A plotter's vertical axis has to be fixed to the front of a bracket that is shorter than the axis. With zero at the bracket's top edge, on its centreline, the bracket's face is 74 wide and 65 high, with M4 threads at (±32, −5) and (±32, −59) and 3 mm dowels, 5 mm proud, at (±8, −45). The axis's body is 54 wide and runs from −111 to +49. It is held by M3 screws at (±23.5, −31) and (±23.5, −81), and located by 3 mm dowels at (−10, −16) and (−10, −91). A separate block above the bracket holds its upper end, with a face 7 mm in front of the bracket's. The hanging weight is some 30 N, centred about 45 mm forward. Indoors; 200 a year.

This plate carries the body's lower screws past the bracket's edge. Its 7 mm thickness brings the body level with the block above, and I mill it from 6061 plate in two set-ups so both faces are parallel.

In front of the bracket's face it is 74 mm wide. That puts the M4 screws outside the 54 mm body, with their counterbores 1.25 mm clear of it. Their heads are sunk 4.2 mm, just below the surface. Under the bracket the plate narrows to the body's width and ends at −103, beyond the last dowel.

The load is small: 30 N at 45 mm is 1.35 N m, or 25 N on each row of bracket screws, 54 mm apart. Squareness matters more, so dowels set it on both sides. Toward the bracket there is one reamed hole and one slot; the body's two dowels are pressed into reamed holes 75 mm apart. The M3 threads go right through.

The model, in FreeCAD:

```python
"""Z plate."""

import FreeCAD as App
import Part
from FreeCAD import Vector

REAR = Vector(0, 1, 0)
BOTH = (-1, 1)
CLEARANCE = {4: 4.5}
COUNTERBORE = {4: 7.5}
SLOT_PLAY, SLOT_TRAVEL = 0.02, 0.3  # the first dowel of a pair stands in a slot: its play across, and each way along


def drill(d, points, depth):
    """Cylinders that enter at points and go in along REAR."""
    return [Part.makeCylinder(d / 2, depth, Vector(*p), REAR) for p in points]


def dowel_pair(points, depth):
    """A slot at the first point and a reamed hole at the second: the hole places the piece, and the slot, which points at it, sets its angle."""
    first, second = [Vector(*p) for p in points]
    along = (second - first).normalize()
    across = along.cross(REAR)
    r = (DOWEL + SLOT_PLAY) / 2
    a, b = first - along * SLOT_TRAVEL, first + along * SLOT_TRAVEL
    slot = Part.Wire([
        Part.LineSegment(a - across * r, b - across * r).toShape(),
        Part.Arc(b - across * r, b + along * r, b + across * r).toShape(),
        Part.LineSegment(b + across * r, a + across * r).toShape(),
        Part.Arc(a + across * r, a - along * r, a - across * r).toShape(),
    ])
    return [Part.Face(slot).extrude(REAR * depth), Part.makeCylinder(DOWEL / 2, depth, second, REAR)]


def clearance(size, points, depth, sink):
    return drill(CLEARANCE[size], points, depth) + drill(COUNTERBORE[size], points, sink)


def mirrored(half):
    """A whole outline from the corners of its right half."""
    return [*half, *[(-c[0], *c[1:]) for c in reversed(half)]]


DECK_T = 7
RIM_H = 32
FLOOR_GAP = 4  # the feet stand this far below the rim
DECK = FLOOR_GAP + RIM_H + DECK_T  # top of the deck


class Y:
    height = 62


class X:
    height = 54
    saddle = (74, 68)  # long, wide


class Z:
    foot_w = 54
    groove = 23.5  # sensor groove, from the middle
    base = (-50, 0, 50)  # places of the base screws
    pins = ((-60, 10), (15, 10))  # two dowels in the floor, in a slot and a reamed hole, square the module to what carries it


ROOF = 8
DOWEL = 3
ADAPTER_T = 8
Z_PLATE_PINS = (8, -45)
BEAM_Z = DECK + Y.height + ROOF + ADAPTER_T
ANGLE_H = 65
ANGLE_T = 8
Z_PLATE_T, Z_PLATE_H, Z_PLATE_SCREWS = 7, 103, ((32, -5), (32, -59))  # heights from the bracket's top
ANGLE_TOP = BEAM_Z + X.height + ROOF + ANGLE_T
Z_MID = DECK + 117


def base_screws(m):
    return [(x, s * m.groove) for x in m.base for s in BOTH]


def z_plate_screws():
    return [(s * x, z) for x, z in Z_PLATE_SCREWS for s in BOTH]


def z_plate_pins():
    return [(s * Z_PLATE_PINS[0], 0, Z_PLATE_PINS[1]) for s in BOTH]


def z_module_screws():
    return [(y, Z_MID + x - ANGLE_TOP) for x, y in base_screws(Z)]


def z_plate_corners():
    """Corners (x, z), or (x, z, radius) where they are rounded."""
    return mirrored([(Z.foot_w / 2, -Z_PLATE_H, 1), (Z.foot_w / 2, -ANGLE_H, 5.5), (X.saddle[0] / 2, -ANGLE_H, 1), (X.saddle[0] / 2, 0)])


def z_plate_holes():
    return [
        # bracket
        *clearance(4, [(x, 0, z) for x, z in z_plate_screws()], Z_PLATE_T, 4.2),
        # bracket dowels
        *dowel_pair(z_plate_pins(), Z_PLATE_T),
        # dowels
        *drill(DOWEL, [(-y, 0, Z_MID + x - ANGLE_TOP) for x, y in Z.pins], Z_PLATE_T),
        # module
        *drill(3, [(x, 0, z) for x, z in z_module_screws() if z < 0], Z_PLATE_T),
    ]


def make_z_plate():
    corners = z_plate_corners()
    points = [Vector(c[0], 0, c[1]) for c in corners]
    plate = Part.Face(Part.makePolygon(points + points[:1])).extrude(REAR * Z_PLATE_T)
    for x, z, radius in [c for c in corners if len(c) == 3]:
        middle = Vector(x, Z_PLATE_T / 2, z)
        plate = plate.makeFillet(radius, [e for e in plate.Edges if e.CenterOfMass.distanceToPoint(middle) < 0.01])
    return plate.cut(z_plate_holes()).removeSplitter()


result = make_z_plate()
Part.show(result)
```
